Small electronics of a model aircraft sit inside its centre section, on one support each side of the keel. The same part should serve both sides.

Dimensions in mm, x outward from the centreline and y aft from the apex:

- three upright ribs, each 3 thick, stand at x = 55, 118 and 180, and may be slotted
- the space between the spar and the next wall is free from y = 236 to 293
- left side: a circuit board of 54 × 44, hung underneath on M2 screws at x = 63 and 110, y = 247.5 and 284.5, and a 44 × 24 receiver
- right side: a 44 × 22 regulator and a 55 × 30 battery, 65 g together, on hook-and-loop pads

Everything is reached from below. Landings reach 14 g. Four are built a year.

At 14 g the heavier side weighs 0.065 × 14 × 9.81 = 9 N, spread over three supports about 62 mm apart. Plywood 2 mm thick carries that easily and gives the pads a smooth face.

The shelf is a plain rectangle, 128 × 48 mm. It runs from the inboard face of the first rib to the outboard face of the third, so each rib's slot holds it over the full 3 mm and the glue needs no brackets. The 48 mm depth takes the 44 mm board with 2 mm to spare at each edge and stays clear of the wall and of the cables behind the spar.

Four 2.2 mm holes pass the board's M2 screws. On the other side they stay empty, which costs nothing and saves a second drawing. The pads need no holes, so a battery or receiver of another size can be fitted later. It is cut by laser.

The board's screws need nuts on top of the shelf, and no spanner gets to those from below once the wing is closed. Loose nuts would turn with their screws, so the board couldn't be changed. On the left shelf the four M2 nuts are therefore epoxied over their holes before it is built in. A greased screw holds each one in place meanwhile and keeps its thread clean. The board's screws pull the nuts down on to the plywood, so the epoxy only has to stop them turning. They sit 4 mm clear of the first two ribs, which still slide on from the shelf's ends.

CAD program (OpenSCAD, mm):

```openscad
// Radio shelf.

$fn = 96;

RIB_T = 3;
THIN_T = 2;
PYLON_X = 55;
BAY_RIBS = [118, 180];  // streamwise ribs of the centre section
M2_HOLE = 2.2;
SHELF_Y = [242, 290];
BOARD_HOLES = [47, 37];
BOARD_AT = [-86.5, 266];
eps = 0.01;

module window(u0, u1, v0, v1) {
    translate([u0, v0]) square([u1 - u0, v1 - v0]);
}

module board_screws() {
    for (a = [-1, 1], b = [-1, 1])
        translate([a * BOARD_HOLES[0] / 2 - BOARD_AT[0], b * BOARD_HOLES[1] / 2 + BOARD_AT[1], 0])
            cylinder(d = M2_HOLE, h = THIN_T + 2 * eps, center = true);
}

difference() {
    linear_extrude(height = THIN_T, center = true)
        window(PYLON_X - RIB_T / 2, BAY_RIBS[1] + RIB_T / 2, SHELF_Y[0], SHELF_Y[1]);
    board_screws();  // on the left shelf an M2 nut is epoxied on top of each
}
```
